At the right end of a plasma gantry, the cables turn from a tray behind the beam into a drag chain that runs along the table. I need the bracket that carries them round the corner and holds the chain's end.

Take the left of two M5 nuts in the beam's rear face as the origin: x to the right, y to the rear, z up. The other nut is at x 55. A screw head, 9.5 wide and 2.8 high, sits at x 15, z −16. The tray ends at x −20; it reaches y 110 and its floor is at z −37. A housing stands at x 90 to 175, with its rear at y 6. The chain's foot is 80 wide, centred on x 212, from y 124 to 146, and rests at z −40 on two M5 screws at x 190 and 234, y 134. The chain hangs from the foot's pin, at y 160.

Stay inside x 275. Chain and cables pull down with up to 50 N. Workshop dust and damp. 500 a year.

The chain's foot lies well to the right of the nuts and 134 mm behind the beam, so this is a cantilever that must also pass behind the housing. I fold it from one 3 mm S355 sheet, laser-cut and powder coated.

A flange 90 mm long stands up against the beam and takes the two M5 screws. An 11 mm hole in it clears the screw head. That hole leaves the weakest section, 79 mm wide: 50 N at the chain's pin, 158 mm out, gives 7,900 N mm, or about 67 MPa on average; the right end, nearer the chain, bears more.

The floor lies at z −40, just under the tray's, so the cables run across without a step up. It widens to the rear under the chain. Its front and right edges are folded down to 16 mm in all, which stiffens the overhanging part and keeps raw edges away from the cables. The front rim passes 2.5 mm behind the housing. The right rim ends at x 255.

The model, in FreeCAD:

```python
"""Chain bracket. The left nut, the brief's origin, is at (675, 122, 153) here; the axes point the same way."""

import math
import FreeCAD as App
import Part
from FreeCAD import Vector

BEAM_DEPTH = 122
BEAM_Z0 = 110
BEAM_Z1 = 282
BEAM_MID = (BEAM_Z0 + BEAM_Z1) / 2
RAIL_PITCH = 60
RAIL_SPREAD = 59
BED_SCREWS = [s * (1.5 + 2 * i) * RAIL_PITCH for s in (-1, 1) for i in range(6)]
HEAD_RELIEF = 11
CHAIN_W = 80
CHAIN_SCREW_AT = (26, 22)
Y_CHAIN_AT = (887, 282)
TRAY_BACK = 232
TRAY_TOP = 160
TRAY_SCREW_Z = 153
BRACKET_T, BRACKET_X0, BRACKET_X1, BRACKET_FRONT, BRACKET_BACK, BRACKET_TOP, BRACKET_RIM = 3, 660, 930, 130.5, 274, 113, 16
BRACKET_FLANGE_L, BRACKET_SCREWS = 90, (675, 730)
CLEAR = {3: 3.4, 4: 4.5, 5: 5.5, 6: 6.6, 8: 9}
UP = Vector(0, 0, 1)
DOWN = Vector(0, 0, -1)
FRONT = Vector(0, -1, 0)
SIDES = (-1, 1)

RAIL_LEVELS = [BEAM_MID + s * RAIL_SPREAD for s in SIDES]
BRACKET_CHAIN_SCREWS = [(Y_CHAIN_AT[0] + s * CHAIN_SCREW_AT[1], Y_CHAIN_AT[1] - CHAIN_SCREW_AT[0]) for s in SIDES]


def drilled(points, out, d, depth):
    """Holes that go in from the points, on a face that looks along out."""
    return [Part.makeCylinder(d / 2, depth, Vector(*p), -out) for p in points]


def wall(start, out, up, t, length):
    """The section of a wall that is bent up from the sheet: its bend and its flat."""
    def at(u, v):
        return start + out * u + up * v

    def bend(r):
        c = r * math.sqrt(0.5)
        return Part.Arc(at(0, 2 * t - r), at(c, 2 * t - c), at(r, 2 * t)).toShape()

    top = 2 * t + length
    return Part.Face(Part.Wire([
        bend(2 * t),
        Part.makeLine(at(2 * t, 2 * t), at(2 * t, top)),
        Part.makeLine(at(2 * t, top), at(t, top)),
        Part.makeLine(at(t, top), at(t, 2 * t)),
        bend(t),
        Part.makeLine(at(0, t), at(0, 0)),
    ]))


def flange(start, end, up, t, length):
    """A right-angled wall along the edge from start to end, which lies on the sheet's outside with the sheet to its left, seen from up."""
    start, end = Vector(*start), Vector(*end)
    out = (end - start).cross(up).normalize()
    return wall(start, out, up, t, length).extrude(end - start)


def bracket_floor():
    """The floor's corners; its walls stand on the edges that begin at corners 0, 4 and 6."""
    bend, x = 2 * BRACKET_T, BRACKET_X0 + BRACKET_FLANGE_L
    front, right, left = BRACKET_FRONT + bend, BRACKET_X1 - bend, Y_CHAIN_AT[0] - CHAIN_W / 2 - 1
    return [(BRACKET_X0, BEAM_DEPTH + bend), (x, BEAM_DEPTH + bend), (x, front + 3), (x + 18, front + 3), (x + 18, front), (right - 2, front), (right, front + 2),
            (right, BRACKET_BACK), (left, BRACKET_BACK), (left, TRAY_BACK + 20), (left - 20, TRAY_BACK), (BRACKET_X0, TRAY_BACK)]


floor, t, under = bracket_floor(), BRACKET_T, BRACKET_TOP - BRACKET_T
outline = Part.makePolygon([Vector(x, y, under) for x, y in floor + floor[:1]])
bracket = Part.Face(outline).extrude(UP * t)

flanges = [flange((*floor[0], under), (*floor[1], under), UP, t, TRAY_TOP - under - 2 * t)]
for i in (4, 6):
    flanges.append(flange((*floor[i + 1], BRACKET_TOP), (*floor[i], BRACKET_TOP), DOWN, t, BRACKET_RIM - 2 * t))
bracket = bracket.fuse(flanges).removeSplitter()

holes = drilled([(x, BEAM_DEPTH, TRAY_SCREW_Z) for x in BRACKET_SCREWS], FRONT, CLEAR[5], t)
holes += drilled([(x, BEAM_DEPTH, RAIL_LEVELS[0]) for x in BED_SCREWS if x > BRACKET_X0], FRONT, HEAD_RELIEF, t)
holes += drilled([(x, y, BRACKET_TOP) for x, y in BRACKET_CHAIN_SCREWS], UP, CLEAR[5], t)

result = bracket.cut(holes)
Part.show(result)
```
